The battery of a small balancing robot rides on this plate, at the very top, where students also put their hands. Measure from the plate's middle, with y along the axle.

- Four posts support it at (±12, ±75). Each has a 9 mm washer under the plate and takes an M3 screw from above.
- The pack, 34 mm wide, 116 mm long and 17 mm high, lies on it centred at (0, −5).
- A 20 mm wide strap goes round pack and plate together at y = −25 and must hold the pack down firmly.
- A hand may press with 100 N at the middle. This puts up to 0.94 N m into each post joint.
- The units below should be visible from above.
- Indoor use, 10 a year.

The hand press decides the thickness. In the worst case the posts give the ends no stiffness, and the middle sees 100 × 150 / 4 = 3,750 N mm. A 42 mm wide plate of 4 mm then carries 3,750 / 112 = 33 MPa, about half of what cast acrylic bears. At 3 mm it would be 60 MPa, too near the limit. The plate still sags by 3 to 10 mm, depending on how firmly the posts hold it.

Clear acrylic keeps the view, and a laser cuts the outline and four 3.4 mm holes.

The width is 42 mm, which leaves 4 mm on each side of the pack. The strap then comes down close to the pack's sides and pulls it onto the plate. The washers keep 4.5 mm to the long edges. The length of 162 mm puts the ends 1.5 mm beyond the washers.

CAD program (CadQuery, mm):

```python
"""Top deck."""

import cadquery as cq

DECK_L = 162
TOP_DECK_W = 42
DECK_T = 4
DECK_CORNER = 2
POST_Y = 75
UPPER_POST_X = 12
M3_CLEAR = 3.4
SIDES = (-1, 1)
UPPER_POSTS = [(a * UPPER_POST_X, b * POST_Y) for b in SIDES for a in SIDES]

result = (
    cq.Workplane("XY")
    .rect(TOP_DECK_W, DECK_L)
    .extrude(DECK_T)
    .edges("|Z")
    .fillet(DECK_CORNER)
    .cut(
        cq.Workplane("XY")
        .pushPoints(UPPER_POSTS)
        .circle(M3_CLEAR / 2)
        .extrude(DECK_T)
    )
)
```
